- Fills the gap between a clamp arm's rear hanger and the frame's rear beam, so that tightening the bolt does not pull the frame out of shape.
- Datum: axis of the M12 bolt that clamps hanger, shim and beam.
- Hanger: 30 mm square tube, centred on the bolt. Beam: flat plate from 15 mm below to 45 mm above the bolt.
- The gap is nominally 3 mm.
- It must go in and out from above with the bolt in place but loose.
- Bolt preload 25 kN. Outdoors, wet and sandy.
- 1,200 a year.

The shim must go in with the bolt in place, so it is a fork and not a washer. A 13 mm slot, open at the bottom, drops over the M12 bolt and ends in a half round on its axis.

It is 30 mm wide, like the hanger, and leaves an 8.5 mm leg on each side of the bolt. The lower edge lies flush with the beam's, 15 mm below the bolt. The upper edge stands 30 mm above it, which leaves 23.5 mm of solid plate to join the two legs, and ends 15 mm below the top of the beam.

Laser-cut 3 mm S355 plate fills the nominal gap, and the same outline can be cut from other sheet if a gap comes out different. Corners have a 3 mm radius and the edges are tumbled. Zinc plating keeps the joint from rusting together.

CAD program (CadQuery, mm):

```python
"""Beam shim."""

import cadquery as cq

CLEAR = {6: 6.6, 8: 9, 10: 11, 12: 13, 16: 17}  # clearance holes
SHIM = (30, 45, 3)  # the arms go in between the beams with this gap, which is then shimmed as found


def block(w, h, t, r, centre=(0, 0)):
    """A plate with round corners."""
    return cq.Workplane("XY").center(*centre).rect(w, h).extrude(t).edges("|Z").fillet(r)


def make_beam_shim():
    """Drops over its bolt from above. Drawn lying flat: z is the bolt's axis, and y points up."""
    w, h, t = SHIM
    slot = (
        cq.Workplane("XY")
        .center(0, -w / 2)
        .slot2D(w + CLEAR[12], CLEAR[12], 90)
        .extrude(t)
    )
    return block(w, h, t, 3, (0, h / 2 - w / 2)).cut(slot)


result = make_beam_shim()
```
